Work in a hand shear is held down by a foot on the end of this part, which the user screws down by turning the foot. It runs in an M12 thread through a 22 mm thick post, whose axis is 128 mm above the lower blade. The foot is a steel disc, 8 mm thick, with an 8 mm hole that opens to 11 mm at its underside; nothing may stand out below it. It must reach from the bare blade up past 6 mm plate, and press with about 1.3 kN without coming loose from the foot. Damp workshops; 3,000 a year.

The length follows from the lowest setting. With the disc on the blade, its top is 120 mm below the post's axis, and the far side of the post is 11 mm further on. A stem of 130 mm therefore still fills practically the whole thread there. Its upper part is threaded M12, with a 1 mm chamfer at the end.

The pressing force goes from the 12 mm stem into the disc through a shoulder. Only the turning passes through the joint below it, an 8 mm spigot that ends up as long as the disc is thick. The spigot is riveted over into the countersink, spreading to 11 mm and ending flush with the foot. The countersink takes 32 mm³ more than the 8 mm hole, which is 0.6 mm of spigot, so it is turned 8.6 mm long; the model shows it after riveting.

That needs steel soft enough to upset cold, so it is S355, turned from bar and not hardened. The stress at the thread's core is under 20 MPa. Chrome plating keeps the thread from rusting.

The model, in OpenSCAD:

```openscad
// Stem. z = 0 is the shoulder on the disc; the knurled spigot is drawn as riveted over.

$fn = 96;

END_CHAMFER = 1;
STEM_M = 12;
STEM_L = 130;
DISC_T = 8;
RIVET_D = 8;
RIVET_HEAD = 11;

sink = (RIVET_HEAD - RIVET_D) / 2;

rotate_extrude()
    polygon([
        [0, -DISC_T],
        [RIVET_HEAD / 2, -DISC_T],
        [RIVET_D / 2, -DISC_T + sink],
        [RIVET_D / 2, 0],
        [STEM_M / 2, 0],
        [STEM_M / 2, STEM_L - END_CHAMFER],
        [STEM_M / 2 - END_CHAMFER, STEM_L],
        [0, STEM_L]
    ]);
```
